This part closes the back of a sliding carriage on a small robot and carries its battery. Five a year.

Its front face is a plane. On it, x is from the carriage's middle and z from the deck's top; the deck is 8 mm thick and ends 1 mm in front of the plane.
- Upper roller axles: M3 ends at x = -26 and 22, z = 9.
- Lower roller axle: M3 end at x = 0, z = -17, adjustable by 0.8 mm each way.
- A 24 mm motor passes through at z = 17.4.
- Stop block behind: M2 threads at x = ±4.5, z = -4. A stall pushes it sideways with 33 N, 7 mm behind the plane.
- Ears on the deck limit travel, so level with the deck stay within 12.5 mm of the middle.
- Battery behind: 38.4 x 20.5 x 70.8 mm, 100 g, upright on a 26 x 16 x 2 mm rubber pad and taped on. Its contact block needs an M3 stud at x = -5, 8 mm above the pack.
- Lead clip: M3 stud at x = -5, z = -51.5.
- Mass: 25 g at most.

Everything mounts on one plane except the battery, which needs a shelf. So this is one strip of 2 mm 5052 aluminium, laser-cut, with its lower end folded into a hook. The hook is 21.5 mm wide inside for the 20.5 mm pack, and its lip stands 12 mm high.

At the top the strip widens to 64 mm to reach both upper axles, with a 26 mm round notch for the motor. Level with the deck it narrows to 23 mm, which keeps it inside the ears' limit. That waist takes the stall: 33 N at 6 mm from the sheet's middle twists it with about 11 MPa, even across the countersunk holes.

The lower axle gets an upright slot, so its roller can be set against the deck. The stop block's holes are countersunk from the front, so the heads stay clear of the deck's edge.

Along the pack the strip is 28 mm wide, and an 18 x 55 mm window saves mass. The sheet weighs about 20 g. The hook is folded lip first, while the brake can still reach it.

The model, in FreeCAD:

```python
"""Battery hanger. Its front face is y = 0, the deck's top is z = 93, and its hook opens behind."""

import FreeCAD as App
import Part
from FreeCAD import Vector

CLEAR = {2: 2.2, 3: 3.2, 4: 4.3}                    # close clearance holes
SUNK_HEAD = {2: 4.48}                               # ISO 10642
SIDES = {"right": -1, "left": 1}
DECK_T = 8
DECK_Z = 85
DECK_TOP = DECK_Z + DECK_T
TRACK_DEPTH = 1
HANGER_CLIP = (-5, 41.5)
BEND_R = 2
MODULE = 1
RACK_H = 12
PINION_TEETH = 12
PINION_SHIFT = 0.4
PINION_R = PINION_TEETH * MODULE / 2
PINION_Z = DECK_TOP + RACK_H - MODULE + PINION_R + PINION_SHIFT * MODULE
CARRIAGE_W = 74
ROLLER_D = 20
ROLLER_X = {"right": 26, "left": 22}                # each stays on the deck at its side's hard stop
ROLLERS = [*((s * ROLLER_X[side], DECK_TOP - TRACK_DEPTH + ROLLER_D / 2) for side, s in SIDES.items()), (0, DECK_Z + TRACK_DEPTH - ROLLER_D / 2)]
AXLE_SET = 0.8                                      # the lower axle is set up its slot until its roller just touches the deck
HANGER_T = 2
HANGER_WAIST = 11.5                                 # half its width behind the deck: it meets the deck's ear when the rubber buffer on that ear has given 3, with the roller still on its track
HANGER_ROWS = [(14, 48), (9, 60), (9, 72), (HANGER_WAIST, 82), (HANGER_WAIST, 95), (32, 95), (32, 108)]     # half width, height
STOP_SCREW_X = 4.5
HANGER_FLOOR, HANGER_LIP, HANGER_NOTCH_D = -31, 12, 26
HANGER_WINDOW = (18, -19, 36)                       # width, from, to
BATTERY_T = 20.5
BATTERY_H = 70.8
PACK_PAD = (26, 16, 2)                              # a rubber seat between the hook's bends, which lifts the pack above them
BATTERY_TOP = HANGER_FLOOR + HANGER_T + PACK_PAD[2] + BATTERY_H
CONTACT_STUD = (-5, 8)
HOOK_W = BATTERY_T + 1


def prism(points, direction):
    """A closed polygon, extruded."""
    return Part.Face(Part.makePolygon([*points, points[0]])).extrude(direction)


def bent_strip():
    """The hook's sheet, bent but still of full width."""
    top, lip_top = HANGER_ROWS[-1][1], HANGER_FLOOR + HANGER_LIP
    inside = HANGER_FLOOR + HANGER_T
    section = [(0, top), (0, HANGER_FLOOR), (HOOK_OUTSIDE, HANGER_FLOOR), (HOOK_OUTSIDE, lip_top),
               (HOOK_OUTSIDE - HANGER_T, lip_top), (HOOK_OUTSIDE - HANGER_T, inside), (HANGER_T, inside), (HANGER_T, top)]
    strip = prism([Vector(-CARRIAGE_W / 2, y, z) for y, z in section], Vector(CARRIAGE_W, 0, 0))
    for z, radius in ((HANGER_FLOOR, BEND_R + HANGER_T), (inside, BEND_R)):
        bends = [e for e in strip.Edges if abs(e.Length - CARRIAGE_W) < 1e-4 and abs(e.CenterOfMass.z - z) < 1e-4]
        strip = strip.makeFillet(radius, bends)
    return strip


def hanger_outline(bottom):
    """The hanger seen from the front, down to the given height, as a block deeper than the hook."""
    right = [(HANGER_ROWS[0][0], bottom), *HANGER_ROWS]
    corners = [*right, *[(-x, z) for x, z in reversed(right)]]
    block = prism([Vector(x, -HANGER_T, z) for x, z in corners], Vector(0, HOOK_OUTSIDE + 2 * HANGER_T, 0))
    return block.makeFillet(4, [e for e in block.Edges if e.BoundBox.YLength > 1 and e.CenterOfMass.z > 0])


def drill(x, z, diameter):
    """A cutter through the front sheet."""
    return Part.makeCylinder(diameter / 2, 2 * HANGER_T, Vector(x, -HANGER_T / 2, z), Vector(0, 1, 0))


def axle_slot(x, z):
    """An upright slot through the front sheet."""
    r, y = CLEAR[3] / 2, -HANGER_T / 2
    low, high = z - AXLE_SET, z + AXLE_SET
    edges = [
        Part.LineSegment(Vector(x + r, y, low), Vector(x + r, y, high)),
        Part.Arc(Vector(x + r, y, high), Vector(x, y, high + r), Vector(x - r, y, high)),
        Part.LineSegment(Vector(x - r, y, high), Vector(x - r, y, low)),
        Part.Arc(Vector(x - r, y, low), Vector(x, y, low - r), Vector(x + r, y, low)),
    ]
    return Part.Face(Part.Wire([e.toShape() for e in edges])).extrude(Vector(0, 2 * HANGER_T, 0))


def hanger_window():
    """The rounded window through the front sheet."""
    width, low, high = HANGER_WINDOW
    box = Part.makeBox(width, 2 * HANGER_T, high - low, Vector(-width / 2, -HANGER_T / 2, low))
    return box.makeFillet(2, [e for e in box.Edges if e.BoundBox.YLength > 1 and abs(e.Length - 2 * HANGER_T) < 1e-4])


HOOK_OUTSIDE = HOOK_W + 2 * HANGER_T
HANGER_STUD = (CONTACT_STUD[0], BATTERY_TOP + CONTACT_STUD[1])
STOP_SCREWS = [(s * STOP_SCREW_X, DECK_Z + DECK_T / 2) for s in (-1, 1)]

hanger = bent_strip().common(hanger_outline(HANGER_FLOOR - 1))
hanger = hanger.cut(drill(0, PINION_Z, HANGER_NOTCH_D))
for x, z in ROLLERS[:2]:
    hanger = hanger.cut(drill(x, z, CLEAR[3]))
hanger = hanger.cut(axle_slot(*ROLLERS[2]))
hanger = hanger.cut(hanger_window())
for x, z in (HANGER_STUD, HANGER_CLIP):
    hanger = hanger.cut(drill(x, z, 3))
for x, z in STOP_SCREWS:
    hole_r, head_r = CLEAR[2] / 2, SUNK_HEAD[2] / 2
    hanger = hanger.cut(drill(x, z, CLEAR[2]))
    hanger = hanger.cut(Part.makeCone(head_r, hole_r, head_r - hole_r, Vector(x, 0, z), Vector(0, 1, 0)))

result = hanger.removeSplitter()
Part.show(result)
```
